- A gas spring of 270 N pushes on a small crank and so balances a tilting microscope head. The 270 N hold near its full length; as the crank presses it in, its force rises to about 330 N. This pin joins the spring's eye to the crank.
- Datum: the crank's face on the spring side.
- Crank: 7 mm thick, with a slot 6.2 mm wide. The pin must lock anywhere from 25 to 35 mm off the crank's axis, because that sets the balance.
- Spring eye: 5 mm wide, bore 6.1 mm, its middle 4.5 mm from the datum. It turns on the pin as the head tilts.
- The crank swings 50° each way, and the spring leans by up to 7° as it does, so part of the force then acts along the slot.
- On the spring's side a wall stands 13 mm from the datum.
- It sits under a cover, and is set once with a spanner.
- 300 a year.

The pin has to be a fixed clamp on one side and a bearing on the other, so a flange divides it. The flange is 13 mm across and 1.8 mm thick, too wide for the slot. An M6 thread goes through the crank and takes a washer and nut.

At 50°, with the spring's lean of 7° on top, it pushes along the slot with up to 330 × sin 57° = 277 N. At a friction of 0.15 that needs 1.8 kN of clamping. A nut at 5 N m gives about 5 / (0.2 × 0.006) = 4.2 kN.

The eye runs on a plain 6 mm journal, 5.4 mm long, and a 4 mm retaining clip in a groove keeps it on. The force acts 2.7 mm from the flange: 330 × 2.7 / 21.2 mm³ = 42 MPa, which is light for C45. The tip ends 9.5 mm from the crank, clear of the wall.

Everything but a socket in the threaded end is round about one axis, so the pin is turned and threaded, and the socket is drilled and broached in the same lathe, with no milling.

The socket holds the pin while its nut is turned. About half of the nut's 5 N m reaches the pin through the thread, and the flange's friction holds only 0.15 × 4.2 kN × 4.8 mm = 3.0 N m, so that with a little oil under it a plain round pin would turn too and not clamp. The socket is 3 mm across flats and 3 mm deep, as in an M6 set screw, and a key holds it through a ring spanner. If oil halves the flange's friction, the key takes 2.5 − 1.5 = 1.0 N m.

The part in CadQuery (millimetres):

```python
"""Balancer pin. Its nut clamps its flange to the crank; with the head upright, no load acts along the slot."""

import math
import cadquery as cq

BALANCER_Z, BALANCER_LENGTH, BALANCER_ARM = 22, 16, 7  # the crank's seat, its hub and its arm
GAS_Z = 26.5
GAS_ROD = 6
GAS_EYE = (12, 5)
SOCKET = (3, 3)  # across flats, and depth: a key holds the pin here while its nut is turned

eye = GAS_Z + GAS_EYE[1] / 2 + 0.2 - (BALANCER_Z + BALANCER_LENGTH - BALANCER_ARM)
clip = eye - GAS_EYE[1] - 0.4
end = BALANCER_ARM + 9
rod = GAS_ROD / 2

pin = (
    cq.Workplane("XZ")
    .polyline([
        (0, clip - 2.3), (rod - 0.4, clip - 2.3), (rod, clip - 1.9),
        (rod, clip - 0.8), (2, clip - 0.8), (2, clip), (rod, clip),
        (rod, eye), (6.5, eye), (6.5, 0), (3, 0),
        (3, end - 0.6), (2.4, end), (0, end),
    ])
    .close()
    .revolve(360, (0, 0), (0, 1))
)

drill, floor = SOCKET[0] + 0.1, end - SOCKET[1] - 1  # the hole is drilled first, and leaves room for the broach's chips
hole = (
    cq.Workplane("XZ")
    .polyline([(0, end), (drill / 2, end), (drill / 2, floor), (0, floor - 0.9)])
    .close()
    .revolve(360, (0, 0), (0, 1))
)
socket = (
    cq.Workplane("XY", origin=(0, 0, end))
    .polygon(6, 2 * SOCKET[0] / math.sqrt(3))
    .extrude(-SOCKET[1])
)

result = pin.cut(hole).cut(socket)
```
